- Purpose: hold a 3D lidar on the sloping face of a robot's sensor head, looking up and forward at 45 degrees.
- Head: a vertical face 17 mm high, then a slope leaning back at 45 degrees for 82 mm. The outside radius between them is 4. Datum: this bend, and the head's centreline.
- M4 threads in the vertical face: 9 below the bend, at ±30 and ±69 across.
- M4 threads in the slope: 30 and 43 up from the bend, at ±69 across.
- Lidar: 65 square, 265 g, centred 41 up the slope. M3 threads in its base, 36 apart along the slope and 48 across.
- The head is at least 160 wide here. An overhang starts at the slope's top.
- The lidar must come off without opening the head.
- 200 a year; indoors, with driving vibration.

The lidar's M3 threads are in its base, so its screws must come from behind, where the head is closed. A separate plate solves this: the lidar is screwed to it on the bench, then the plate is screwed on from outside.

It is 3 mm DC01, laser-cut with one 45 degree bend and powder coated. The inside radius is 4 mm, to lie on the head's own bend. The lidar's four holes are countersunk from the back, so the heads stay below the surface that lies against the head.

The plate is 152 mm wide. This puts the slope's screws at ±69 mm, well outside the lidar's ±32.5, where a driver reaches them. The slope part is 73.5 mm long and ends short of the overhang. A 16 mm lip takes four more screws. All eight holes are 4.5 mm, for M4.

The part in FreeCAD (millimetres):

```python
"""Lidar bracket, drawn where it sits on the robot: z is up and -x is forward. The sharp corner of the head's bend lies at x = 6, z = 607, and the head's centreline at y = 0."""

from math import radians, sin, cos, tan
import FreeCAD as App
import Part
from FreeCAD import Vector

CLEAR = {3: 3.4, 4: 4.5, 5: 5.5, 6: 6.6, 8: 9, 10: 11}  # clearance holes, ISO 273
SINK = 2.24  # countersink over thread, ISO 10642
SKIN_T = 2
SEAM = 1
CAB_TOP = 590
HEAD_FRONT = 6
NOTCH_Z, NOTCH = 665, 58
BRACKET_T = 3
BRACKET_HALF = 76
LIDAR_SCREWS = [(u, v) for u in (-18, 18) for v in (-24, 24)]
SLOPE_SCREWS, LIP_SCREWS, LIP_Z = [(u, v) for u in (-11, 2) for v in (-69, 69)], (-69, -30, 30, 69), 598
X, Y, Z = Vector(1, 0, 0), Vector(0, 1, 0), Vector(0, 0, 1)


def folded(bottom, corner, top, t, radius):
    """The section of a bent sheet, t thick, on the left of the path from bottom over corner to top; radius is its inside radius."""
    centre = Vector(corner.x + radius, corner.y, corner.z - radius * tan(radians(22.5)))

    def bend(r, angle):
        return centre + Vector(-r * cos(radians(angle)), 0, r * sin(radians(angle)))

    far = radius + t
    bottom_far = bottom - X * t
    top_far = top + Vector(-t * cos(radians(45)), 0, t * sin(radians(45)))
    return Part.Face(Part.Wire([
        Part.LineSegment(bottom, bend(radius, 0)).toShape(),
        Part.Arc(bend(radius, 0), bend(radius, 22.5), bend(radius, 45)).toShape(),
        Part.LineSegment(bend(radius, 45), top).toShape(),
        Part.LineSegment(top, top_far).toShape(),
        Part.LineSegment(top_far, bend(far, 45)).toShape(),
        Part.Arc(bend(far, 45), bend(far, 22.5), bend(far, 0)).toShape(),
        Part.LineSegment(bend(far, 0), bottom_far).toShape(),
        Part.LineSegment(bottom_far, bottom).toShape(),
    ]))


def bore(points, axis, d, deep):
    """Cutters for holes, each from its point along axis."""
    return [Part.makeCylinder(d / 2, deep, p, axis) for p in points]


def sink(points, axis, screw, deep):
    """Cutters for countersunk clearance holes."""
    r, head = CLEAR[screw] / 2, SINK * screw / 2
    cones = [Part.makeCone(head, r, head - r, p, axis) for p in points]
    return bore(points, axis, CLEAR[screw], deep) + cones


def on(place, points):
    """Points of the xy plane of place."""
    return [place.multVec(Vector(u, v, 0)) for u, v in points]


SLOPE = App.Placement(Vector(HEAD_FRONT + NOTCH / 2, 0, NOTCH_Z - NOTCH / 2), App.Rotation(Y, -45))
slope_axis = SLOPE.Rotation.multVec(Z)

section = folded(
    Vector(HEAD_FRONT, -BRACKET_HALF, CAB_TOP + SEAM),
    Vector(HEAD_FRONT, -BRACKET_HALF, NOTCH_Z - NOTCH),
    Vector(HEAD_FRONT + NOTCH - 6, -BRACKET_HALF, NOTCH_Z - 6),
    BRACKET_T,
    2 * SKIN_T,
)
part = section.extrude(Y * (2 * BRACKET_HALF))

lip_points = [Vector(HEAD_FRONT - BRACKET_T, y, LIP_Z) for y in LIP_SCREWS]
holes = bore(on(SLOPE, SLOPE_SCREWS), slope_axis, CLEAR[4], BRACKET_T)
holes += bore(lip_points, X, CLEAR[4], BRACKET_T)
holes += sink(on(SLOPE, LIDAR_SCREWS), slope_axis, 3, BRACKET_T)
for hole in holes:
    part = part.cut(hole)

result = part
Part.show(result)
```
